An X-ray stand's arm swivels on a crossed roller ring in front of a lift carriage, and a spacer is wanted between the ring and the carriage's 20 mm front plate. From the plate's front face, the ring's face lies 8 mm ahead. The plate has a round recess of 134.05 mm, 1.5 mm deep. The ring's fixed inner part has a 90 mm bore, twelve M8 threads on a 112 mm circle, and a face that ends at 147 mm diameter; beyond that, the outer part turns and must touch nothing. Screws come through from the plate. Cables of 11 and 7 mm pass the middle. The joint carries 2.6 kN and a moment of 1 kN m in a heated room. The yearly number is 120.

The spacer has two jobs: to hold the turning outer ring 8 mm off the plate, and to put the ring on the plate's centre. Both call for true round faces, so it is turned from S235 tube, with spigot and seat cut at one chucking so that they run true to each other.

The body is 134 mm in diameter and 9.5 mm thick: 1.5 mm sits in the recess and 8 mm stands out. It ends well inside the 147 mm where the turning part begins. A spigot of 89.96 mm, 3 mm long, centres the ring's bore.

Twelve 9 mm holes pass the M8 screws. The moment pulls the hardest-loaded one with 4 x 1000 / (12 x 0.112) = 3 kN, which is modest for M8. The 82 mm bore leaves a 4 mm wall at the spigot and plenty of room for the cables. Zinc plating protects it without building up on the fits as paint would.

CAD program (CadQuery, mm):

```python
"""Hub spacer. It sits in the carriage's recess, and its spigot centres the bearing.

z = 0 is the face that the bearing sits on, 8 mm ahead of the plate's front face; z runs toward the plate.
"""

import cadquery as cq

CLEAR = {3: 3.4, 4: 4.5, 5: 5.5, 6: 6.6, 8: 9, 10: 11, 12: 13.5}
RING_BORE = 90
RING_INNER_PCD = 112
RING_HOLES = 12
SPACER_T, SPACER_D, SPACER_BORE, SPACER_SUNK, REGISTER = 8, 134, 82, 1.5, 3

spigot, top = RING_BORE / 2 - 0.02, SPACER_T + SPACER_SUNK

register = cq.Workplane("XY").circle(spigot).extrude(-REGISTER).faces("<Z").edges().chamfer(0.5)

spacer = (
    cq.Workplane("XY")
    .circle(SPACER_D / 2)
    .extrude(top)
    .edges("%CIRCLE")
    .chamfer(0.5)
    .union(register)
    .faces(">Z")
    .workplane(origin=(0, 0, top))
    .hole(SPACER_BORE)
    .edges("%CIRCLE")
    .edges(cq.selectors.RadiusNthSelector(0))
    .chamfer(1)
    .faces(">Z")
    .workplane(origin=(0, 0, top))
    .polarArray(RING_INNER_PCD / 2, 15, 360, RING_HOLES)
    .hole(CLEAR[8])
)

result = spacer
```
